A titrator's console has two threaded sockets for its probe rod, and only one holds a rod. The other needs closing.

- Socket: M8 × 1.25, 12 mm deep. Its mouth is flush with the top of a round boss 16 mm across, which stands about 1 mm above the deck.
- Dust and splashes of dilute titrant must stay out of the thread.
- It must come out again with a coin up to 1.7 mm thick.
- It carries no load but its own tightening by hand.
- The deck is wiped with ethanol, at 10 to 40 °C.
- We need 1,500 a year, one for each console.

A flat head 15 mm across covers the socket's mouth and lands on the 16 mm boss. Hand tightening is the only load, so a plastic screw will do: PC-ABS V0, injection moulded with its thread.

- The M8 stud is 8 mm long in a socket of 12 mm, so the head lands before the stud can reach the bottom.
- The stud is hollow, with a bore of about 4 mm. That leaves a wall of 2 mm with the thread; a solid 8 mm stud would cool slowly and draw a sink mark into the head.
- The coin slot is 1.8 mm wide and 1.2 mm deep. The head is 2.8 mm thick, so 1.6 mm remains below the slot and it doesn't break into the bore.
- The slot runs out at both sides of the head, so it can be wiped through.

The model, in OpenSCAD:

```openscad
// Socket plug.

$fn = 96;

eps = 0.01;

head_r = 7.5;      // at the underside
head_top_r = 7.4;  // at the top, before rounding
head_h = 2.8;
edge_r = 0.8;
stem_r = 4;
stem_h = 8;
bore_r = 2;        // at the open end
bore_end_r = 1.9;  // at the head
slot_w = 1.8;
slot_l = 16;
slot_depth = 1.2;
slot_angle = -8;

// The head's side leans inwards by this angle
lean = atan((head_r - head_top_r) / head_h);

// Centre of the rounded top edge
edge_z = head_h - edge_r;
edge_x = head_r - edge_z * tan(lean) - edge_r / cos(lean);
edge_steps = 24;

module profile() {
    polygon(concat(
        [[bore_r, -stem_h], [stem_r, -stem_h], [stem_r, 0], [head_r, 0]],
        [for (i = [0 : edge_steps])
            let (a = lean + (90 - lean) * i / edge_steps)
            [edge_x + edge_r * cos(a), edge_z + edge_r * sin(a)]],
        [[0, head_h], [0, 0], [bore_end_r, 0]]
    ));
}

module plug() {
    difference() {
        rotate_extrude() profile();

        // coin slot
        translate([0, 0, head_h - slot_depth])
            rotate([0, 0, slot_angle])
                translate([-slot_w / 2, -slot_l / 2, 0])
                    cube([slot_w, slot_l, slot_depth + eps]);
    }
}

plug();
```
